Cameras on a telescope plug into a small box that rides under the rear end of its saddle plate, and this part is that box; 120 a year. From the turning axis and the saddle's underside, the saddle ends 256 mm back and has M5 threads, 12 mm deep, 236 mm back and 87 mm to each side, with an 18 mm lead hole between them; a fixed gear case that starts just below the saddle reaches 202 mm from the axis, and the box swings round it. It holds four panel sockets, each with a 15.6 x 18.6 mm body up to 26 mm deep, a 17 x 34 mm flange and M3 screws 27 mm apart, and has to stand the pull of stiff plugs in a damp dome.

The gear case decides the depth from front to back. The box runs from the saddle's end, 256 mm from the axis, in to 216 mm, so it passes the case with 14 mm to spare. That gives 37.5 mm behind the sockets' face, and the deepest socket leaves 11.5 mm for its lead.

Four sockets stand in a row at 40 mm pitch, with 6 mm between flanges. Their wall is 4 mm thick, because the M3 screws are threaded into it and take the plugs' pull. The front wall and the floor are 2.5 mm. The top is open: the saddle closes it, and the leads drop straight in.

The box is 190 mm wide and 31 mm high, hollowed from a 6061-T6 block, which needs no tooling at 120 a year. Its ends stay 15 mm thick for two M5 screws, sunk 16 mm so that 25 mm screws enter the saddle by 10.

CAD program (build123d, mm):

```python
"""Instrument pod. Under the saddle's rear end: three XT60 sockets for 12 V and one for Ethernet."""

from build123d import *

CLEARANCE = {3: 3.4, 4: 4.5, 5: 5.5, 6: 6.6, 8: 9, 10: 11, 16: 18}
HEAD_ROOM = {3: 6.5, 4: 8, 5: 9.5, 6: 11, 8: 14, 10: 17}
SADDLE_REAR = -256
POD_L, POD_W, POD_H, POD_WALL, POD_SOCKETS, POD_EARS = 40, 190, 31, 4, (-60, -20, 20, 60), 27
POD_SCREWS = [(SADDLE_REAR + POD_L / 2, y) for y in (87, -87)]
X = Vector(1, 0, 0)
Z = Vector(0, 0, 1)
BELOW = (Align.CENTER, Align.CENTER, Align.MAX)


def facing(spots, out):
    """A place at each point, with z along out."""
    return [Plane(origin=p, z_dir=out).location for p in spots]


def level(spots, z):
    return [(x, y, z) for x, y in spots]


def drill(spots, out, d, depth):
    with Locations(*facing(spots, out)):
        Cylinder(d / 2, depth, align=BELOW, mode=Mode.SUBTRACT)


def counterbore(spots, out, d, depth, sink):
    drill(spots, out, CLEARANCE[d], depth)
    drill(spots, out, HEAD_ROOM[d], sink)


def pad(x0, x1, y0, y1, r=0, plane=Plane.XY):
    with BuildSketch() as sketch:
        with Locations(((x0 + x1) / 2, (y0 + y1) / 2)):
            RectangleRounded(abs(x1 - x0), abs(y1 - y0), r) if r else Rectangle(abs(x1 - x0), abs(y1 - y0))
    return plane * sketch.sketch


def block(x0, x1, y0, y1, z0, z1, r=0, mode=Mode.ADD):
    """A box with its upright edges rounded."""
    extrude(pad(x0, x1, y0, y1, r, Plane.XY.offset(z0)), z1 - z0, dir=Z, mode=mode)


rear, mid = SADDLE_REAR, -POD_H / 2 + 1
with BuildPart() as pod:
    block(rear, rear + POD_L, -POD_W / 2, POD_W / 2, -POD_H, 0, 5)
    block(rear + POD_WALL, rear + POD_L - 2.5, -80, 80, 2.5 - POD_H, 0, 4.5, Mode.SUBTRACT)
    counterbore(level(POD_SCREWS, -POD_H), -Z, 5, POD_H, 16)
    for y in POD_SOCKETS:
        extrude(pad(y - 9.5, y + 9.5, mid - 8, mid + 8, 2.5, Plane.YZ.offset(rear)), POD_WALL, dir=X, mode=Mode.SUBTRACT)
        drill([(rear, y + s * POD_EARS / 2, mid) for s in (1, -1)], -X, 3, POD_WALL)

result = pod.part
```
